- Softens the end stop of a powered hip joint, so that lever and pin don't meet metal to metal.
- It sits on a 6 mm steel pin that stands 10 mm out of a flat face, 48 mm from the hip axis.
- The lever is a straight arm 30 mm wide, centred on the hip axis. Its flank starts 1.5 mm above the face and reaches higher than the pin. Two screw heads stand 2.2 mm out of one flank, 28.5 and 38.5 mm from the hip axis; their lowest point is 9.2 mm above the face.
- The joint's working range ends when the lever's centreline is 35° from the pin. The stop should act 5° later.
- Ribs of a cover pass 11 mm above the face.
- Torque at the stop: 30 N·m.
- Grease, sweat, 0 to 40 °C.
- 600 a year; a worn one should be replaced by hand.

The outside diameter follows from the angle. The lever must touch at 30° from the pin, where its centreline is 48 × sin 30° = 24 mm from the pin's axis. Half the lever takes 15 mm, so the buffer's radius is 9 mm.

A plain ring does the job: 18 mm outside, 8 mm high, a slice sawn from extruded polyurethane tube of 90 Shore A. No mould is needed, and the material stands grease and knocks. The 5.6 mm bore is stretched over the 6 mm pin and grips by itself, so a worn ring is pulled off by hand.

At 8 mm high it covers the lever's flank over 6.5 mm and stays 3 mm below the ribs. The height is set by the outer screw head, which comes over the ring's edge at the stop. Polyurethane keeps its volume, so the squeezed ring swells toward that head. A ring 9 mm high would have only 0.2 mm there, and would swell against the head and wear; 8 mm leaves 1.2 mm. The lever touches 41.6 mm from the hip axis, so 30 N·m becomes about 720 N. How far the ring gives under that has to be tested, and whether it then stays clear of the screw head.

CAD program (build123d, mm):

```python
"""Stop buffer."""

from build123d import *

BUFFER = (18, 8)  # outside, height: room to swell under the lever's screw head
BUFFER_BORE = 5.6
CUT = Mode.SUBTRACT


def rounds(d, z0, z1, at=((0, 0),), mode=Mode.ADD, on=Plane.XY):
    """Cylinders from z0 to z1 at each of the places on a plane."""
    with Locations(*[on.location * Pos(x, y, (z0 + z1) / 2) for x, y in at]):
        Cylinder(d / 2, abs(z1 - z0), mode=mode)


def ring(bore, outside, height):
    with BuildPart() as part:
        rounds(outside, 0, height)
        rounds(bore, 0, height, mode=CUT)
    return part.part


result = ring(BUFFER_BORE, *BUFFER)
```
